A quay crane lifts a 2,000 kg buoy by two points on its deck, 1,300 mm from the axis and opposite each other. The slings lean inward by up to 15 degrees and end in shackles with 32 mm pins and 47 mm jaws; count on twice the static load. Below each point a 4 mm radial bulkhead stands under the 4 mm deck, which falls outward by 6 degrees and ends at radius 1,414 mm. Make 40 a year, for permanent exposure to salt water.

Half of 2,000 kg, doubled for the jerk and divided by cos 15°, is 20 kN at each eye. The eye stands in the radial plane, so the inward lean of the sling stays in the plane of the plate and the load passes straight into the bulkhead below.

A 20 mm S235 plate fits the 47 mm jaw with room to swing. The hole is 36 mm for the 32 mm pin, in a round crown of 40 mm radius. The section beside the hole is (80 - 36) × 20 = 880 mm², which gives 23 MPa.

The base is far longer than strength asks for, 190 mm, because the deck and bulkhead under it are only 4 mm thick and need the load spread. The flanks run tangent from the crown to the ends of the base, without a notch. It is a flat profile, so laser cutting gives it its whole shape, hole included. The edges above the weld are then rounded to 2 mm, since paint runs thin on a sharp edge, and the eye is painted with the hull once it is welded on. The shackle's pin wears the paint in the hole, which is touched up after a lift.

CAD program (FreeCAD, mm):

```python
"""Lifting eye, drawn lying flat: x runs along the deck from the middle of the base, y is the height above the deck, and z goes through the plate."""

import math
import FreeCAD as App
import Part
from FreeCAD import Vector


def sin(angle):
    return math.sin(math.radians(angle))


def cos(angle):
    return math.cos(math.radians(angle))


def polar(r, azimuth):
    return r * cos(azimuth), r * sin(azimuth)


eye_t = 20
eye_base = 190
eye_hole_z = 92
eye_hole_d = 36
eye_crown_r = 40


def holes(shape, d, places, depth=60):
    """Holes that reach that depth to both sides of their places."""
    for x, y in places:
        shape = shape.cut(Part.makeCylinder(d / 2, 2 * depth, Vector(x, y, -depth)))
    return shape


def lug_outline(centre, r, left, right):
    """A round crown whose two flanks run tangent to it from the ends of its base."""
    centre, left, right = Vector(*centre, 0), Vector(*left, 0), Vector(*right, 0)

    def touch(p, sense):
        to = p - centre
        angle = math.degrees(math.atan2(to.y, to.x) + sense * math.acos(r / to.Length))
        return centre + Vector(*polar(r, angle), 0)

    touch_right = touch(right, 1)
    touch_left = touch(left, -1)
    return Part.Face(Part.Wire([
        Part.LineSegment(left, right).toShape(),
        Part.LineSegment(right, touch_right).toShape(),
        Part.Arc(touch_right, centre + Vector(0, r, 0), touch_left).toShape(),
        Part.LineSegment(touch_left, left).toShape(),
    ]))


eye = lug_outline((0, eye_hole_z), eye_crown_r, (-eye_base / 2, 0), (eye_base / 2, 0)).extrude(Vector(0, 0, eye_t))
eye = holes(eye, eye_hole_d, [(0, eye_hole_z)])

result = eye
Part.show(result)
```
